A cylindrical sensor is held in a machine bracket by two nuts on its threaded body. We need the part that goes between one nut and the bracket and keeps the nuts from working loose under vibration.

- It slides over a right-hand M18 x 1 thread, 18 mm outside.
- On one side is a brass nut's flat hexagonal face, 24 mm across flats and 27.7 mm across corners. On the other is the bracket's flat seat, 32 mm across, with an 18.5 mm hole. All are centred on the thread axis.
- Finger tight, it may take up at most 4.5 mm along the thread.
- Design for nuts tightened to 70 N m; assume a friction factor of 0.2.
- It must hold again after each retightening, with nothing to renew.
- It should work either way round.
- Surroundings: -25 to 70 °C, oil, chips and wash-down.
- Quantity: 200,000 a year.

The nut must turn freely for adjustment, yet resist unwinding once tight. A flat ring with 12 solid, hardened ridges on each face should do this without adhesive, at later tightenings as at the first. Vibration tests after repeated tightening are still needed. Each ridge is a ramp with one steep side. Tightening slides over the ramps; the steep sides on both faces stand against the loosening direction, and turning the washer over doesn't change that.

The ring is 29 mm outside, within the 32 mm seat. Its 18.4 mm bore is 0.2 mm clear of the thread. The ridges lie between 19.2 and 23.6 mm across, outside the bracket's hole and within the nut's flats, so they bite over their full length.

Loose, the washer stands 1.2 + 2 x 0.3 = 1.8 mm high. Tightening gives 70 / (0.2 x 0.018) = 19.4 kN. Twisted teeth would be pressed flat by this and stay nearly flat, missing the need to hold after each retightening: untwisting 22° over 1.8 mm shears their skin by 1.2 x 0.384 / 1.8 = 0.26, while even spring steel recovers only about 0.01, or 1° of twist. A hardened skin is also likely to crack.

Solid ridges needn't spring back. Brass of about 130 HV gives way at some 1300 N/mm2, so they sink in until 19400 / 1300 = 15 mm2 bears. Each is 2.2 mm long and, at 1.2 mm wide and 0.3 mm high, 4 times as wide as it is deep in the brass. That makes the bite 15 / (12 x 2.2 x 4) = 0.14 mm, under half the ridge's height. At about 600 HV the ridges outlast the brass and can bite again, but each tightening marks the nut and the seat. 

At this volume it is stamped from 1.25 mm DC01 strip, which forms easily while soft. Coining the ring's 395 mm2 down to 1.2 mm frees 20 mm3 of metal, and the 24 ridges need 9.5 mm3; the bore and rim are cut afterwards, which trims the rest. Case hardening then gives the ridges their bite, and zinc plating slows rust.

The part in build123d (millimetres):

```python
"""Toothed washer."""

from build123d import *

WASHER_D, WASHER_T, WASHER_BORE = 29, 1.2, 18.4
RIDGES, RIDGE_W, RIDGE_H = 12, 1.2, 0.3  # on each face, case hardened
RIDGE_R, RIDGE_L = 9.6, 2.2  # from outside the bracket's hole to within the nut's flats


def across(x):
    return Plane.YZ.offset(x)


flank, flat, crest = RIDGE_W / 2, WASHER_T / 2, WASHER_T / 2 + RIDGE_H
with BuildPart() as ridge:  # runs through the ring and stands out on both faces, steep against loosening
    with BuildSketch(Plane.XY.offset(RIDGE_R)):
        Polygon((-crest, -flank), (flat, -flank), (crest, flank), (-flat, flank), align=None)
    extrude(amount=RIDGE_L)
with BuildPart() as washer:
    with BuildSketch(across(0)):
        Circle(WASHER_D / 2)
        Circle(WASHER_BORE / 2, mode=Mode.SUBTRACT)
    extrude(amount=WASHER_T / 2, both=True)
    with Locations(*[Rot(X=k * 360 / RIDGES) for k in range(RIDGES)]):
        add(ridge.part)

result = washer.part
```
